Please design the corner piece that stiffens the foot of a camera mast. The mast has two 30 mm square slotted posts standing on an 8 mm plate, and one corner piece goes on the left and one on the right of each post.

Worst case: someone pushes the mast sideways with 85 N, 985 mm above the plate. Assume these pieces take all of it.

Datum is the corner where the post's face meets the plate, on the centre line of the post's slot. The plate has M5 threads on that line, 28 and 54 mm out from the post. The post's slot takes M5 nuts at any height. The plate ends 69 mm out, and a shelf lies 100 mm up. The screws must be reachable with a hexagon key, and the thread positions scatter by a few tenths.

Volume is 400 a year.

Each post takes 85 × 0.985/2 = 42 N m. The middles of the two foot screw pairs lie 112 mm apart across the post, so one pair is pulled up with about 375 N.

I make the piece from one 3 mm steel blank: a triangular web with two flanges folded from it, square to each other. The web stands 18 mm to one side of the screw line, which leaves the heads open to a key.

That offset bends the foot flange. At the fold, 375 N × 15 mm over a 54 mm length gives 70 MPa. In 2 mm sheet it would be about 156 MPa, too near the yield of soft DC01.

The flanges stop 12 mm short of the corner, so the folds don't meet. The piece reaches 66 mm out and 92 mm up. Its post screws sit at 32 and 78 mm, well apart. All holes are 6 mm, to take up the scatter.

The part in OpenSCAD (millimetres):

```openscad
// Gusset.

$fn = 96;

HEAVY_SHEET = 3;
GUSSET_W = 66;
GUSSET_H = 92;
GUSSET_LINE = 18;
GUSSET_FOOT_HOLES = [28, 54];
GUSSET_POST_HOLES = [32, 78];
CLEAR_5 = 5.5;
eps = 0.01;

t = HEAVY_SHEET;
start = 4 * HEAVY_SHEET;

function arc(c, r, from, to, steps = 24) =
    [for (i = [0:steps]) let (a = from + (to - from) * i / steps) c + r * [cos(a), sin(a)]];

// The section of a bent sheet: the inside radius is t.
module bent_section(height, t) {
    polygon(concat(
        [[0, 3 * t]],
        arc([2 * t, 2 * t], 2 * t, 180, 270),
        [[height, 0], [height, t]],
        arc([2 * t, 2 * t], t, 270, 180),
        [[t, 3 * t]]
    ));
}

// A square flange with its bend, along x and towards y. The origin is the middle of the line where the two outer skins would meet.
module flange(width, height, t) {
    r = 3;
    intersection() {
        translate([-width / 2 - eps, 0, 0])
            rotate([90, 0, 90])
                linear_extrude(width + 2 * eps)
                    bent_section(height + eps, t);
        translate([0, 0, -eps])
            linear_extrude(3 * t + 2 * eps)
                hull() {
                    translate([-width / 2, -eps]) square([width, 1]);
                    for (x = [-width / 2 + r, width / 2 - r])
                        translate([x, height - r]) circle(r);
                }
    }
}

module screw_hole() {
    translate([0, 0, -eps])
        cylinder(r = CLEAR_5 / 2 + 0.25, h = t + 2 * eps);
}

// The origin is where the post's face meets the foot, in line with the screws.
module gusset() {
    difference() {
        union() {
            translate([0, t - GUSSET_LINE, 0])
                rotate([90, 0, 0])
                    linear_extrude(t)
                        polygon([
                            [2 * t, 2 * t], [GUSSET_W, 2 * t], [GUSSET_W, 6 * t],
                            [6 * t, GUSSET_H], [2 * t, GUSSET_H]
                        ]);
            translate([(start + GUSSET_W) / 2, -GUSSET_LINE, 0])
                flange(GUSSET_W - start, GUSSET_LINE + 12, t);
            translate([0, -GUSSET_LINE, (start + GUSSET_H) / 2])
                rotate([0, 90, 0])
                    flange(GUSSET_H - start, GUSSET_LINE + 12, t);
        }
        for (x = GUSSET_FOOT_HOLES)
            translate([x, 0, 0]) screw_hole();
        for (z = GUSSET_POST_HOLES)
            translate([0, 0, z]) rotate([0, 90, 0]) screw_hole();
    }
}

gusset();
```
